A quadcopter's radio receiver has two thin aerial wires that must be held straight behind the craft, each rising 38.5 degrees from level and splayed 46 degrees outward from straight aft. Each wire needs a support of its own.

- The wire is 0.8 mm thick and is threaded in from below. Its end lies 42 mm from the floor of the socket that holds the support.
- The socket is a round hole in printed plastic, 3.2 mm across and 6 mm deep. Forcing a part into it would split the print, so glue is used.
- A bought vinyl cap, made for a 3 mm outside diameter, closes the free end.
- The support must let 2.4 GHz radio through.
- Crashes and careless hands bend it often, and it should spring back.
- Quantity: 6,000 a year.

Radio rules out metal, and repeated bending rules out anything brittle. Extruded nylon (PA6) tube is springy, passes the signal well enough over a thin wall, and only has to be sawn to length.

The outside is 3 mm, to suit the cap. That leaves 0.2 mm on the diameter in the socket for glue, with no force on the print.

A 1.6 mm bore is twice the wire's thickness, so the wire threads through easily. The wall is then 0.7 mm.

The length is 43 mm, which covers the wire's end by 1 mm. With 6 mm in the socket, 37 mm stands free.

The part in CadQuery (millimetres):

```python
"""Aerial tube."""

import cadquery as cq

AERIAL_D = 3
AERIAL_BORE = 1.6
AERIAL_L = 43

result = (
    cq.Workplane("XY")
    .circle(AERIAL_D / 2)
    .circle(AERIAL_BORE / 2)
    .extrude(AERIAL_L)
)
```
